Backing plate for a centrifuge's controls, carrying a film overlay in front and the display board behind. Origin on the visible face: x right, y up, depths inward, in mm.
- Housing: seat 2 deep, with 0.5 play round the outline (0, -28.5), (±20, -26.5), (±37.5, -19), (±48, -4), (±53, 17), (±54.5, 43.5). Opening behind it 2 inside that outline, and at most 95 wide. Retaining edges at x ±47.9, depth 9, y 4 to 14.
- Overlay: 0.28 thick, flush with the housing; a 63 x 25 x 0.5 lens is stuck behind it.
- Board: face at depth 11; 3.2 holes for 2.9 x 9.5 tapping screws at (37, 30), (-39, 9), (-22, -14), (20, -15).
- Display: 59 x 21 visible at (-11, 28).
- Key switches at (-29.5, 0), (-12, 0), (5.5, 0), (0, -18.5); 4 N each. The film flexes round them.
- Encoder bush 7 across at (29.5, 0.5).
- Pushed in from the front. Part of an EN 61010-1 enclosure.
- 4,000 yearly.

Film and plate together must fill a seat 2 mm deep, so the plate is 1.72 thick. It is moulded in PC-ABS V0, since it closes the housing in front of electronics, and the bosses and hooks come with it.

Four bosses reach back to depth 11 and carry the board. The distance from film to board then depends on this one part. A finger's 4 N passes through board, screws and bosses into the plate, which rests on the seat's ledge.

The holes over the keys are 15.5 across, as wide as a 17.5 pitch allows with 2 mm webs between. The film needs that span to flex. The lens lies in a pocket 0.5 deep with 0.2 play a side, so the film stays flat over it.

Two hooks, 8 wide and 0.9 thick, snap behind the housing's edges. Passing the opening bends each by 0.9 over 7.2 mm: 1.5 x 0.9 x 0.9 / 7.2² = 2.3% strain, still to be tested. PC-ABS takes only about 2.5% in a single snap, and arms 1.2 thick would reach 3.1%. The hooks have 0.2 play.

CAD program (build123d, mm):

```python
"""Control panel."""

from math import radians, tan
from build123d import *

SHIELD = [(0, -28.5), (20, -26.5), (37.5, -19), (48, -4), (53, 17), (54.5, 43.5)]
FILM, PANEL_BACK, OPENING_X, HOOK_Y, HOOK_DEPTH = 0.28, 2, 47.5, 9, 9
LCD_AT, LCD_VIEW, LCD_GLASS, LENS_T = (-11, 28), (59, 21), (63, 25), 0.5
KEYS, START_AT, KNOB_AT = [(-29.5 + 17.5 * k, 0) for k in range(3)], (0, -18.5), (29.5, 0.5)
KEY_HOLE = 15.5
HOOK_PLAY = 0.2
KNOB_HOLE = 9
DISPLAY_DEPTH = 11
DISPLAY_SCREWS = [(37, 30), (-39, 9), (-22, -14), (20, -15)]
DOWN = (Align.CENTER, Align.CENTER, Align.MAX)


def shield(grow=0, z=0):
    """The overlay's outline, grown all round."""
    (_, low), (wide, high) = SHIELD[0], SHIELD[-1]
    half = [(x * (1 + grow / wide), y + grow * (2 * y - low - high) / (high - low)) for x, y in SHIELD]
    with BuildSketch() as outline:
        with BuildLine():
            side = Spline([(-x, y) for x, y in half[:0:-1]] + half)
            Line(side @ 0, side @ 1)
        make_face()
        fillet(outline.vertices(), 5 + 0.75 * grow)
    return Pos(0, 0, z) * outline.face()


def turned(*profile):
    """A solid of revolution from (r, z) corners."""
    with BuildPart() as part:
        with BuildSketch(Plane.XZ):
            Polygon(*profile, align=None)
        revolve()
    return part.part


def peg(d, low, high, draft=0.6):
    """A drafted boss or core pin: d across at low, widening toward high."""
    return turned((0, low), (d / 2, low), (d / 2 + abs(high - low) * tan(radians(draft)), high), (0, high))


def overlay_blank():
    with BuildSketch() as blank:
        add(shield())
        with Locations(KNOB_AT):
            Circle(KNOB_HOLE / 2, mode=Mode.SUBTRACT)
        with Locations(LCD_AT):
            RectangleRounded(*LCD_VIEW, 1, mode=Mode.SUBTRACT)
    return blank.sketch


def snap_hooks(x, root, catch, width):
    """Two arms that hang from z = root, with barbs that catch under z = catch."""
    catch -= HOOK_PLAY
    with BuildPart() as hooks:
        with BuildSketch(Plane.XZ):
            Polygon((x - 0.9, root), (x - 0.7, catch - 2.5), (x - 0.1, catch - 2.5), (x + 1, catch - 0.5), (x + 1, catch), (x, catch), (x, root), align=None)
            mirror(about=Plane.YZ)
        extrude(amount=width / 2, both=True)
    return hooks.part


with BuildPart() as panel:
    with BuildSketch(Plane.XY.offset(-PANEL_BACK)):
        add(overlay_blank())
        with Locations(*KEYS, START_AT):  # the film flexes over these
            Circle(KEY_HOLE / 2, mode=Mode.SUBTRACT)
    extrude(amount=PANEL_BACK - FILM)
    with Locations((*LCD_AT, -FILM)):
        Box(LCD_GLASS[0] + 0.4, LCD_GLASS[1] + 0.4, LENS_T, align=DOWN, mode=Mode.SUBTRACT)
    with Locations(DISPLAY_SCREWS):
        add(peg(5.8, -DISPLAY_DEPTH, -PANEL_BACK))
        add(peg(2.15, -PANEL_BACK, -DISPLAY_DEPTH), mode=Mode.SUBTRACT)
    with Locations((0, HOOK_Y)):
        add(snap_hooks(OPENING_X - 0.1, -PANEL_BACK, -HOOK_DEPTH, 8))

result = panel.part
```
